Behind the main spar of an unmanned aircraft's centre wing, one cross member ties the two tail booms together and takes the rear pair of wing bolts. From the aircraft's centreline, the M8 bolts pass vertically at 116 mm on each side. At each bolt, an aluminium block of 40 × 20 × 23.7 mm (along the member, across it and high) is bonded inside the member and takes the bolt's squeeze, which would otherwise press hollow walls in. The booms' sockets are centred at 576 mm, and a 16 mm cable duct runs through the middle of each. The wing is 45 mm deep outside at this station, with 1.3 mm skins. After the skins have taken their share, each boom puts up to 600 N up or down on the member at 576 mm. Build rate is 20 aircraft a year.

Two end loads and two bolts make this a straight beam in bending. The worst place is at the bolts: 600 N × (576 − 116) mm = 276 N m.

Stock 30 × 30 × 3 box in 6061-T6 fits the wing's depth and only needs sawing and drilling. With 9 mm holes through its upper and lower walls it keeps about 2000 mm³, so the stress is 138 MPa against a yield of 276. The same box with a 2 mm wall would keep about 1490 mm³ and reach 185 MPa, which is thin cover for a load that reverses.

The beam is 1126 mm long. Each end stops at 563 mm, inside the socket but 5 mm short of the cable duct. The bolt holes go straight through both walls and are drilled in a jig, so that the pair matches the fuselage.

The model, in FreeCAD:

```python
"""Rear beam."""

import FreeCAD as App
import Part
from FreeCAD import Vector

SPAR_Y = 190
BOX_CORNER = 0.5
BEAM_Y = 350
BEAM_BOX = (30, 30, 3)
WING_BOLTS = [(70, SPAR_Y), (116, BEAM_Y)]
BOOM_X = 576
DUCT_D = 16
BEAM_HALF = BOOM_X - DUCT_D / 2 - 5


def drill(part, d, depth, places):
    """Holes in the part, straight down from each place."""
    holes = [Part.makeCylinder(d / 2, depth, at, Vector(0, 0, -1)) for at in places]
    return part.cut(holes)


def box_tube(size, half_length):
    width, height, wall = size
    length = 2 * half_length
    outer = Part.makeBox(length, width, height, Vector(-half_length, -width / 2, -height / 2))
    corners = [e for e in outer.Edges if abs(e.Length - length) < 1e-6]
    outer = outer.makeFillet(BOX_CORNER, corners)
    inner = Part.makeBox(length, width - 2 * wall, height - 2 * wall,
                         Vector(-half_length, -width / 2 + wall, -height / 2 + wall))
    return outer.cut(inner)


beam = box_tube(BEAM_BOX, BEAM_HALF)
bolt_x = WING_BOLTS[1][0]
beam = drill(beam, 9, BEAM_BOX[1], [Vector(x, 0, BEAM_BOX[1] / 2) for x in (bolt_x, -bolt_x)])

result = beam
Part.show(result)
```
